- Turning disc of a motor's holding brake, clamped when power is off. Must hold at least 10 N m.
- Datum: shaft axis and the face of the moving plate.
- Moving plate: flat steel, bore 42, pressed on with 606 N. It is 5.8 thick and needs a 0.2 gap to its magnet.
- Fixed end plate: flat steel, bore 68, its face 10.0 from the magnet.
- Three posts, 7 mm, at radius 47, stand round the disc.
- Hub: square, 32 across flats, corner radius 5.5, reaching through the end plate and into the moving plate. The disc slides on it and is pushed on end-plate side first.
- Up to 3,000 rpm when released; dry, about 100 °C.
- Yearly need: 20,000.

Between end plate and magnet there are 10.0 mm; less 5.8 and 0.2 that leaves a disc of exactly 4.0 mm over its rubbing faces. The posts' inner edges are at radius 43.5, so the outside is 86 mm.

The whole disc is a phenolic friction compound, hot-pressed in a shut mould, with no lining to bond on. At a friction of 0.30 and a mean radius of 38.5 mm it holds 2 x 0.30 x 606 x 0.0385 = 14 N m. The pressure is only 0.28 MPa.

Inside 68 mm the face toward the moving plate is relieved by 0.5 mm, so contact stays at the large radius. A boss 2 mm high stands in the end plate's bore and lengthens the square, which gets 4.7 mm of full bearing.

The faces are turned after moulding, because they set the gap. The square is milled to 32.1 mm for 0.1 mm of play, with a 0.8 mm lead-in on the side that meets the hub first.

The model, in CadQuery:

```python
"""Friction disc."""

import cadquery as cq

DISC_D = 86
DISC_T = 4
DISC_STOCK = 0.3
LINING_BORE = 68
DISC_RELIEF, DISC_BOSS_D, DISC_BOSS_H, DISC_LEAD_IN = 0.5, 48, 2, 0.8
HUB_AF = 32
HUB_CORNER_R = 5.5
HUB_PLAY = 0.1


def section(points):
    """Half a section, (r, z), revolved about Z."""
    return cq.Workplane("XZ").polyline(points).close().revolve(360, (0, 0), (0, 1))


def hub_square(play):
    return (
        cq.Workplane("XY")
        .rect(HUB_AF + play, HUB_AF + play)
        .extrude(DISC_TOP)
        .edges("|Z")
        .fillet(HUB_CORNER_R + play / 2)
        .rotate((0, 0, 0), (0, 0, 1), 45)
    )


DISC_TOP = DISC_T + DISC_BOSS_H
DISC_RELIEF_CUT = [(0, -DISC_STOCK), (LINING_BORE / 2 + DISC_STOCK, -DISC_STOCK), (LINING_BORE / 2 - DISC_RELIEF, DISC_RELIEF), (0, DISC_RELIEF)]


def friction_disc_blank():
    """It rubs only outside the end plate's bore; a boss lengthens its square."""
    face, boss = DISC_T + DISC_STOCK, DISC_BOSS_D / 2
    blank = section([(0, -DISC_STOCK), (DISC_D / 2, -DISC_STOCK), (DISC_D / 2 - 0.1, face), (LINING_BORE / 2 - 1, face),
                     (LINING_BORE / 2 - 2, DISC_T - DISC_STOCK), (boss + 1, DISC_T - DISC_STOCK), (boss, DISC_TOP), (0, DISC_TOP)])
    # the foot of the boss is the second smallest circle
    blank = blank.edges(cq.selectors.RadiusNthSelector(1)).fillet(1)
    return blank.cut(section(DISC_RELIEF_CUT))


# the stock that is faced off below and above
below = cq.Workplane("XY").rect(2 * DISC_D, 2 * DISC_D).extrude(-2 * DISC_STOCK)
above = (
    cq.Workplane("XY", origin=(0, 0, DISC_T))
    .circle(DISC_D)
    .circle(LINING_BORE / 2 - 3)
    .extrude(DISC_BOSS_H)
)

disc = friction_disc_blank().cut(below).cut(above).cut(hub_square(HUB_PLAY))

# lead-in all round the mouth of the square
result = disc.faces(">Z").edges("%LINE").chamfer(DISC_LEAD_IN)
```
